The aluminium deck of a mobile robot is screwed down along both sides. This part is what it screws to; it ties the tops of the cabinet's posts together. A robot has two, so 200 are made a year.

Measured along the part from its middle:

- Three steel posts, 30 mm wide and 50 mm long, are welded under it at -385, -155 and 385 mm.
- The deck takes countersunk M6 screws at ±100 and ±320 mm. They come from above and may run right through.
- An 8 mm wide door seal sticks to its outer edge and needs that full width.
- The longest span carries 150 N from the deck and a loaded rack, plus 200 N from someone leaning on it.
- The door opening lies directly below, so it should take little height.

A flat bar, 30 × 8 mm, meets all of this with two sawn ends and four threads. The 30 mm matches the posts, and the 8 mm edge is exactly the seal's width. It is S235, to weld to the posts. At 820 mm it ends level with the outer posts.

The longest gap between posts is 490 mm. With 350 N in its middle, the section through the nearest screw hole sees about 40 N m. On 24 mm of remaining width that is roughly 160 MPa, below the 235 MPa at which the steel yields, without help from the deck.

The M6 threads go right through, which is quicker than blind tapping. All four miss the posts, so screw ends have free air below them.

The part in build123d (millimetres):

```python
"""Deck rail."""

from functools import cache
from build123d import *

TUBE_W = 50
TUBE_H = 30
TOP_RAIL_T = 8
POST_Y = 385
FRAME_END = POST_Y + TUBE_W / 2
DECK_SCREW_Y = (-320, -100, 100, 320)
DOWN = (Align.CENTER, Align.CENTER, Align.MAX)
UP = (Align.CENTER, Align.CENTER, Align.MIN)


def level(z, way=1):
    """A level face at z that looks up (1) or down (-1)."""
    return Plane((0, 0, z), (1, 0, 0), (0, 0, way))


def drill(face, points, d, depth):
    with Locations(face), Locations(*points):
        Cylinder(d / 2, depth, align=DOWN, mode=Mode.SUBTRACT)


@cache
def make_deck_rail():
    with BuildPart() as rail:
        Box(TUBE_H, 2 * FRAME_END, TOP_RAIL_T, align=UP)
        drill(level(TOP_RAIL_T), [(0, y) for y in DECK_SCREW_Y], 6, TOP_RAIL_T)
    return rail.part


result = make_deck_rail()
```
